To hang level, a 2 kg mock-up carries four movable masses between two decks that are 28 mm apart; together they should weigh a little over 0.3 kg. Each stands on the 4 mm lower deck and is clamped by an M4 x 12 screw with a 0.8 mm washer, through a 4.5 mm slot from below. Beside the slot, 6.35 mm hexagon posts stand 17.5 mm from its centre line on either side, their corners pointing toward it. The masses are moved by hand and then stay put while the craft sways up to 5 degrees. Four are needed a year, for a dry room.

The posts limit the width. Their corners come to 13.8 mm from the slot's centre line, so a round body may be at most 27.6 mm across. Bar of 25.4 mm passes them with 1.1 mm to spare and needs no turning on its outside.

Steel makes the mass compact. At 21.5 mm high each piece weighs about 84 g, or 336 g for the four, and stays 6.5 mm below the upper deck. The same body in aluminium would weigh 29 g. Free-cutting steel suits a part that is just parted off, faced, drilled and tapped, and zinc plating keeps rust off.

A round shape slides and turns in any direction without catching, and 1 mm chamfers at both ends spare the fingers and the plywood.

The M4 hole is blind, threaded for 9 mm and drilled to 11 mm. The screw enters by 7.2 mm, so it clamps the deck before it reaches the end of the thread.

The part in CadQuery (millimetres):

```python
"""Trim weight."""

import math
import cadquery as cq

PITCH = {4: 0.7}
DRILL_HALF_ANGLE = math.radians(59)
WEIGHT_D, WEIGHT_H, WEIGHT_TAP, WEIGHT_DRILL, WEIGHT_EDGE = 25.4, 21.5, 9, 11, 1


def tapped_hole(m, thread, drilled):
    """A blind hole with its drill's point, on the z axis; it enters at z = 0 and runs up."""
    r = (m - PITCH[m]) / 2
    return (
        cq.Workplane("XZ")
        .polyline([
            (0, 0),
            (m / 2, 0),
            (m / 2, thread),
            (r, thread),
            (r, drilled),
            (0, drilled + r / math.tan(DRILL_HALF_ANGLE)),
        ])
        .close()
        .revolve(360, (0, 0), (0, 1))
    )


weight = (
    cq.Workplane("XY")
    .circle(WEIGHT_D / 2)
    .extrude(WEIGHT_H)
    .edges("%CIRCLE")
    .chamfer(WEIGHT_EDGE)
    .cut(tapped_hole(4, WEIGHT_TAP, WEIGHT_DRILL))
)

result = weight
```
